This is the last link of a robot arm: an elbow hinge at one end, a rubber ball of 40 mm as a hand at the other, its centre 200 mm from the hinge. The ball has a hollow rubber neck that takes the link's tip. The neck's mouth is 156 mm from the hinge along the line to the ball's centre and 17 mm ahead of that line; outside it is 15.2 mm deep and 18.4 mm wide. Ten a year.

The upper arm holds an 8 mm pin between two faces 18.2 mm apart. The link turns on it in two flanged bushes, 8 mm bore, 10 mm outside and 5.5 mm long, with flanges 1 mm thick and 15 mm across.

A push rod, 5 mm thick with 14 mm eyes, drives it through a 6 mm pin. That pin lies 25 mm from the hinge, on the side away from the hand and 13° ahead of the link's line. The elbow bends from 52° to 154°, and at full bend the rod folds back beside the hinge.

The worst loads are 33.5 Nm at the elbow, and the same sideways when the arms squeeze a load.

Sideways load tips the bushes, so they should sit as far apart as the gap allows: 18.2 less two flanges and 0.2 mm of play gives a link 16 mm thick. Keeping that thickness from hub to tip lets me mill it from plate.

The push rod needs a fork. Its slot is 5.8 mm wide and runs 2 mm past the hinge axis, so the rod can fold back at full bend. Each cheek is 5.1 mm thick, so the 4.5 mm body of a bush doesn't reach into the slot. The rod's pin is pressed into a 5.96 mm hole.

The beam bows forward between elbow and hand. Where it bows most it is 12.6 mm deep, with edges rounded to 3 mm. Its section modulus there is about 384 mm³, so even the full 33.5 Nm gives 87 MPa, well within 6061. The tip is slim, so that the rubber ball's neck can be bonded round it. It ends 182 mm down from the hinge, short of the ball itself, so the last 26 mm of the link sit in the neck.

CAD program (FreeCAD, mm):

```python
"""Forearm."""

import FreeCAD as App
import Part
from FreeCAD import Vector
from math import acos, atan2, cos, degrees, hypot, radians, sin

LEAD = 0.3                                          # lead-in chamfer
PIN_GRIP = 0.02
ELBOW_CRANK = 25
ELBOW_LEVER_ANGLE = 103
ELBOW_OD = 10
ELBOW_FLANGE = 1
ROD_PIN_D = 5.98
FOREARM_T, FOREARM_EDGE, FOREARM_HUB, FORK_W, FORK_FLOOR = 16, 3, 12, 5.8, -2
FOREARM_ARCS = [(-70, -18, -60), (226, -135, 250), (-14.7, -176, 6), (238.6, -135, -250)]    # throat, bow, tip and belly


def polar(radius, angle, centre=(0, 0)):
    return Vector(centre[0] + radius * cos(radians(angle)), centre[1] + radius * sin(radians(angle)), 0)


def tangents(circles):
    """The straight runs of a band laid anticlockwise round circles (x, y, r); it passes inside those with a negative r."""
    runs = []
    for (x0, y0, r0), (x1, y1, r1) in zip(circles, circles[1:] + circles[:1]):
        normal = degrees(atan2(y1 - y0, x1 - x0) - acos((r0 - r1) / hypot(x1 - x0, y1 - y0)))
        runs.append((polar(r0, normal, (x0, y0)), polar(r1, normal, (x1, y1))))
    return runs


def wrap(*circles):
    """The face inside that band."""
    circles = list(circles)
    runs = tangents(circles)
    edges = []
    for (start, end), (following, _), (x, y, r) in zip(runs, runs[1:] + runs[:1], circles[1:] + circles[:1]):
        # every arc turns less than 180 degrees, so its middle lies on the chord's side of the centre
        chord = (end + following) * 0.5
        middle = polar(abs(r), degrees(atan2(chord.y - y, chord.x - x)), (x, y))
        edges.append(Part.LineSegment(start, end).toShape())
        edges.append(Part.Arc(end, middle, following).toShape())
    return Part.Face(Part.Wire(edges))


def box(x, y, z):
    """A block between two limits on each axis."""
    return Part.makeBox(x[1] - x[0], y[1] - y[0], z[1] - z[0], Vector(x[0], y[0], z[0]))


def drill(piece, point, d, mouth, ends=(1, -1)):
    """A hole through the forearm, with a 90 degree mouth at its top (1) and at its underside (-1)."""
    side = FOREARM_T / 2
    piece = piece.cut(Part.makeCylinder(d / 2, FOREARM_T, point + Vector(0, 0, -side)))
    for end in ends:
        piece = piece.cut(Part.makeCone(mouth / 2, d / 2, (mouth - d) / 2,
                                        point + Vector(0, 0, end * side), Vector(0, 0, -end)))
    return piece


LEVER_PIN = polar(ELBOW_CRANK, ELBOW_LEVER_ANGLE)


def forearm_beam():
    side = FOREARM_T / 2
    face = wrap((LEVER_PIN.x, LEVER_PIN.y, 7), (0, 0, FOREARM_HUB), *FOREARM_ARCS, (0, 0, FOREARM_HUB))
    beam = face.translated(Vector(0, 0, -side)).extrude(Vector(0, 0, FOREARM_T))
    rims = [e for e in beam.Edges if abs(abs(e.CenterOfMass.z) - side) < 0.01]
    return beam.makeFillet(FOREARM_EDGE, rims)


forearm = forearm_beam()
forearm = forearm.cut(box((-30, 30), (FORK_FLOOR, 40), (-FORK_W / 2, FORK_W / 2)))    # fork for the push rod
forearm = drill(forearm, Vector(0, 0, 0), ELBOW_OD, ELBOW_OD + 2 * ELBOW_FLANGE)    # the chamfer clears the bend of the bush's flange
forearm = drill(forearm, LEVER_PIN, ROD_PIN_D - PIN_GRIP, ROD_PIN_D - PIN_GRIP + 2 * LEAD, [1])

result = forearm
Part.show(result)
```
